Joint pin for the scissor legs of a pipe inspection robot; one robot has twelve, so 240 a year.

Requirements, measured from the joint's middle plane:
- The middle member is 20 mm wide and turns on bushes of 12 mm bore.
- Outside it lie two members, each 10 mm thick with a reamed 12 mm hole. Their outer faces are 42.4 mm apart. At three joints, 16 mm rollers of the same length take their place.
- The middle member pulls across the pin with up to 3 kN.
- The joint swings slowly through up to 70°, in wet and dirt.
- The leg passes a slot that ends 29 mm to either side. At one joint, two inductive switches, one for each end of the stroke, have their faces at 25.3 mm on one side. They must sense the pin's end, and see metal up to 2 mm off.
- The pin must hold the stack together, and come out from one side with hand tools.

The load sits between two close supports, so bending is mild. Half of 3 kN on an 11.2 mm arm gives 17 N m, or 100 MPa in a 12 mm pin. Stainless 303 yields near 240 MPa, resists the wet and turns well, so it needs no hardening.

One end has a 16 mm head, 2.5 mm thick, which also covers the end of a roller. The other has a groove for a standard 12 mm circlip, 11.5 mm in diameter and 1.1 wide, exactly one stack of 42.4 mm from the head. Taking off the circlip frees the pin.

Only 2 mm of shank stands beyond the groove. The ends so lie 23.7 and 24.3 mm from the middle plane, inside the slot and 1 mm short of the switch. The shank is 0.04 mm under size, to slide through the reamed holes by hand. It is turned from bar and parted off.

CAD program (CadQuery, mm):

```python
"""Link pin."""

import cadquery as cq

LEAD_IN = 0.5
INNER_T, OUTER_T = 20, 10
PIN_D, PIN_PLAY, PIN_HEAD, PIN_HEAD_T, PIN_GROOVE = 12, 0.04, 16, 2.5, 11.5  # groove to DIN 471
BUSH_WALL = 1
SIDE_PLAY = 0.2  # the links are cut from plate milled to 0.1
OUTER_Y = INNER_T / 2 + BUSH_WALL + SIDE_PLAY
PIN_GRIP = 2 * (OUTER_Y + OUTER_T)


def turned_pin(grip, d=PIN_D - PIN_PLAY):
    """Its head bears on z = 0, and its circlip lies one grip below."""
    groove = -grip - 1.1
    head = cq.Workplane("XY").circle(PIN_HEAD / 2).extrude(PIN_HEAD_T).faces(">Z").edges().chamfer(LEAD_IN)
    shank = cq.Workplane("XY").circle(d / 2).extrude(groove - 2).faces("<Z").edges().chamfer(LEAD_IN)
    ring = (
        cq.Workplane("XY")
        .workplane(offset=groove)
        .circle(PIN_HEAD / 2)
        .circle(PIN_GROOVE / 2)
        .extrude(-grip - groove)
    )
    return shank.cut(ring).union(head)


grip = PIN_GRIP

pin = turned_pin(grip)

result = pin
```
